- Housing of a small hose pump on a spraying drone: rollers pinch a soft tube against its inner wall.
- Datum: shaft axis, on the gear motor's front face; y toward the hose ports, mm.
- Rotor: 36 across, from z = 4 to 24. Three rollers, 14 across and 14 wide, on a 27 circle, centred at z = 14.
- Tube: 9.6 outside, 6.4 bore. It must be pinched to 2.5 overall.
- Tube ends join unions with a 6.9 neck, 3.4 long, between 8.6 collars.
- Motor: 22 boss, 2.5 high; M3 threads at (±9.9, ±9.9).
- Mounting: M3 screws through cover and housing at (±21, −21) and (0, 26).
- The pump must shut the line at rest. Tubes are changed in the field.
- Torque up to 0.8 N m; pesticide drips.
- 24,000 a year.

The wall's radius decides whether the pump seals. The rollers reach 13.5 + 7 = 20.5 mm, so the wall stands at 23.0 mm in the rollers' middle plane and leaves 2.5 mm for the pinched tube.

It wraps half a turn. With rollers every third of a turn, at least one always pinches, so the line is shut at rest. From there the walls run straight to the ports, and the tube lies in a horseshoe without a kink.

Glass-filled nylon keeps the radius under load, and moulding gives the shape at 24,000 a year. The wall needs draft, but I hold it to 0.7°: over a roller's width the gap changes by only 0.17 mm.

The ports are slots open at the top. The unions drop in with their collars on both sides of the 3.1 mm wall, so a tube changes without pulling. The motor's screws are countersunk in the 3 mm floor, clear of the rotor.

The model, in CadQuery:

```python
"""Pump race."""

import math
import cadquery as cq

COVE = 1.2
THIN_COVE = 0.8
RACE_D, RACE_H, RACE_END, RACE_WALL, PUMP_MID = 46, 25, 34, 3, 14
TUBE_D = 9.6
TUBE_R = (RACE_D - TUBE_D) / 2
PUMP_SCREWS, GEARBOX_SCREWS = [(21, -21), (-21, -21), (0, 26)], [(x, y) for x in (9.9, -9.9) for y in (9.9, -9.9)]
GEAR_BOSS = 22


def post(d, z0, z1, at, draft):
    """Round bosses, d across at z0; draft narrows them toward z1."""
    h = abs(z1 - z0)
    cone = cq.Solid.makeCone(
        d / 2,
        d / 2 - h * math.tan(math.radians(draft)),
        h,
        cq.Vector(0, 0, z0),
        cq.Vector(0, 0, math.copysign(1, z1 - z0)),
    )
    return cq.Workplane("XY").pushPoints(at).eachpoint(lambda loc: cone.moved(loc))


def horseshoe(grow, z0, z1, draft):
    """The outline of the race, round behind and square toward the ports."""
    wires = []
    c = max(0.5 + grow, 1)
    for z, g in ((z0, grow), (z1, grow - abs(z1 - z0) * math.tan(math.radians(draft)))):
        r, end = RACE_D / 2 + g, RACE_END - RACE_WALL + g
        wires.append(
            cq.Workplane("XY", origin=(0, 0, z))
            .moveTo(r, 0)
            .lineTo(r, end - c)
            .tangentArcPoint((r - c, end), relative=False)
            .lineTo(c - r, end)
            .tangentArcPoint((-r, end - c), relative=False)
            .lineTo(-r, 0)
            .threePointArc((0, -r), (r, 0))
            .close()
            .val()
        )
    return cq.Workplane(obj=cq.Solid.makeLoft(wires, True))


PORTS = [(TUBE_R, PUMP_MID), (-TUBE_R, PUMP_MID)]

# Outer body, with coves where the screw posts meet the round wall
race = horseshoe(RACE_WALL + 0.3, 0, RACE_H, 0.6).union(post(8.5, 0, RACE_H, PUMP_SCREWS[:2], 0.6))
race = (
    race.edges()
    .filter(
        lambda e: e.BoundingBox().zlen > 1
        and e.Center().y < -10
        and math.hypot(e.Center().x, e.Center().y) < RACE_D / 2 + RACE_WALL + 0.5
    )
    .fillet(COVE)
)

# Cavity, with a rounded floor rim
cavity = horseshoe(0.15, RACE_H, RACE_WALL, 0.7).faces("<Z").edges().fillet(THIN_COVE)
race = race.cut(cavity)

# Pump screws
race = race.union(post(7.5, 1, RACE_H, PUMP_SCREWS[2:], 0.6))
race = race.cut(post(3.8, RACE_H, 0, PUMP_SCREWS, 0.5))

# Gearbox boss and countersunk screws
race = race.cut(cq.Workplane("XY").circle((GEAR_BOSS + 0.15) / 2).extrude(RACE_WALL))
race = race.cut(cq.Workplane("XY").pushPoints(GEARBOX_SCREWS).circle(3.4 / 2).extrude(RACE_WALL))
race = race.cut(post(6.72, RACE_WALL, RACE_WALL - 1.7, GEARBOX_SCREWS, 45))

# Tube ports, open toward the top
race = race.cut(
    cq.Workplane("XZ", origin=(0, RACE_END + 1, 0)).pushPoints(PORTS).circle(7 / 2).extrude(RACE_WALL + 2)
)
lean = (RACE_H - PUMP_MID) * math.tan(math.radians(1))
slot = (
    cq.Workplane("XY", origin=(TUBE_R, RACE_END - 1.5, RACE_H))
    .rect(7.4, 6)
    .workplane(offset=PUMP_MID - RACE_H)
    .rect(7.4 - 2 * lean, 6 - 2 * lean)
    .loft(ruled=True)
)
race = race.cut(slot).cut(slot.mirror("YZ"))

result = race
```
